In a toy's leg gearbox a coil spring presses a safety clutch shut along a steel shaft. I need the piece that backs the spring and also carries that end of the shaft in the case.

Measure from the face the spring sits on, positive toward the spring. The shaft is a plain hexagon, 5 mm across flats, with no groove or shoulder. The spring is 8.4 mm inside and 10.8 outside, and pushes with 31 N, or 40 N while the clutch slips. The clutch's sleeve ends at +4.25. The case has a cup 13.2 mm across with its floor at −1.85. Behind that an 8.4 mm bore runs to −3.35, and nothing may stick out past it.

The shaft turns at 20 rpm at most, greased and dry of water. Every toy has two, so 200,000 a year.

With no groove in the shaft, the collar has to hold 40 N by grip alone. Its hexagon is 4.89 mm across flats, 0.11 under the bar, and runs without draft for 6 mm. A tapered lead-in starts it straight, and a jig sets its place and so the spring's length.

That grip needs a bar near full size. Drawn hexagon bar to the usual h11 may be 0.075 mm under, and the moulded hexagon varies by some 0.03 mm either way. Together they could leave 0.005 mm of squeeze and about 15 N, so the spring would push the collar back on to the cup's floor. I therefore ask the shaft's designer for bar to h9, at most 0.03 mm under. Even on that bar, a hexagon of 4.92 mm could be left with 0.02 mm of squeeze, which holds 60 N when new but only 30 N once the acetal has relaxed by half. Hence the 4.89 mm. With the 0.05 mm that then remains at worst, the acetal presses with about 10 MPa on 102 mm²; at a friction of 0.15 that holds 150 N when new, and 75 N once it has relaxed by half. The tightest pair has 0.14 mm of squeeze: the acetal stretches by just under 3%, which it bears, and the journal swells by about 0.1 mm across, half its play.

The piece also has to be a bearing, which points to acetal: it slides well in the plastic case and stretches over the bar without cracking. Its 8.2 mm journal has 0.1 mm of play a side and ends flush with the case.

A flange 12 mm across and 1.6 mm thick backs the whole spring and stays 0.25 mm off the cup's floor. A 4 mm pilot, about 8 mm across, centres the coils. It also gives the hexagon its length and stops 0.25 mm short of the clutch. Moulding makes the hexagon for nothing. Beyond the lead-in, the thinnest wall, at the hexagon's corners in the pilot, is 1.1 mm.

The model, in FreeCAD:

```python
"""Spring collar. Pressed on the cross shaft, in a jig that sets the spring's length. The face under the spring is at Z = -12, and the spring lies toward +Z."""

import math
import FreeCAD as App
import Part
from FreeCAD import Vector

DRAFT, BOSS_DRAFT = 1, 0.7  # degrees
THIN = 1.6  # flange
CASE_Z = 7.6
CASE_WALL = 1.5
OUT_Z = (-2, 3.4)
SHAFT_AF = 5
HEX_PRESS = 0.11  # under a full-size bar; the bar must be drawn to h9
HEX_GRIP = 6
CASE_JOURNAL, END_PLAY, SLEEVE_D, COLLAR_PILOT, CUP_R = 8.2, 0.25, 7.8, 4, 6.6
CLUTCH_SPRING = (1.2, 10.8, 3, 14, 10)  # wire, outside, coils, free and fitted length: 31 N, and 40 N as the teeth ride over


def toward(length, angle):
    return length * math.cos(math.radians(angle)), length * math.sin(math.radians(angle))


def tan(angle):
    return math.tan(math.radians(angle))


SPRING_END = OUT_Z[0] - CLUTCH_SPRING[4]
CUP_FLOOR = SPRING_END - THIN - END_PLAY
CLUTCH_ENDS = CUP_FLOOR - CASE_WALL, CASE_Z + CASE_WALL


def peg(tip, root, r, draft=DRAFT):
    """A round boss or core pin along Z: radius r at its tip, wider toward its root."""
    long = abs(root - tip)
    return Part.makeCone(r, r + long * tan(draft), long, Vector(0, 0, tip), Vector(0, 0, root - tip))


def pin(z0, z1, d):
    return Part.makeCylinder(d / 2, z1 - z0, Vector(0, 0, z0))


def hexagon(flats, z0, z1, wider=0):
    """A hexagon with a corner on X, wider across the flats at z0."""
    wires = []
    for size, z in ((flats + wider, z0), (flats, z1)):
        points = [Vector(*toward(size / math.sqrt(3), 60 * k), z) for k in range(6)]
        wires.append(Part.makePolygon(points + [points[0]]))
    return Part.makeLoft(wires, True, True)


def hex_seat(mouth, end):
    """A press fit on the cross shaft: a lead-in, a drafted length, and the grip, which has no draft."""
    way, tight = math.copysign(1, end - mouth), SHAFT_AF - HEX_PRESS
    lead, grip = mouth + way, end - way * HEX_GRIP
    wider = 2 * abs(grip - lead) * tan(BOSS_DRAFT - 0.1)
    return [hexagon(tight + wider, mouth, lead, 0.5), hexagon(tight, lead, grip, wider), hexagon(tight, grip, end)]


flange = pin(SPRING_END - THIN, SPRING_END, 2 * CUP_R - 1.2)
pilot = peg(SPRING_END + COLLAR_PILOT, SPRING_END, SLEEVE_D / 2 + 0.05)
journal = pin(CLUTCH_ENDS[0], SPRING_END, CASE_JOURNAL)

collar = flange.multiFuse([pilot, journal]).removeSplitter()
collar = collar.cut(hex_seat(SPRING_END + COLLAR_PILOT, CLUTCH_ENDS[0])).removeSplitter()

result = collar
Part.show(result)
```
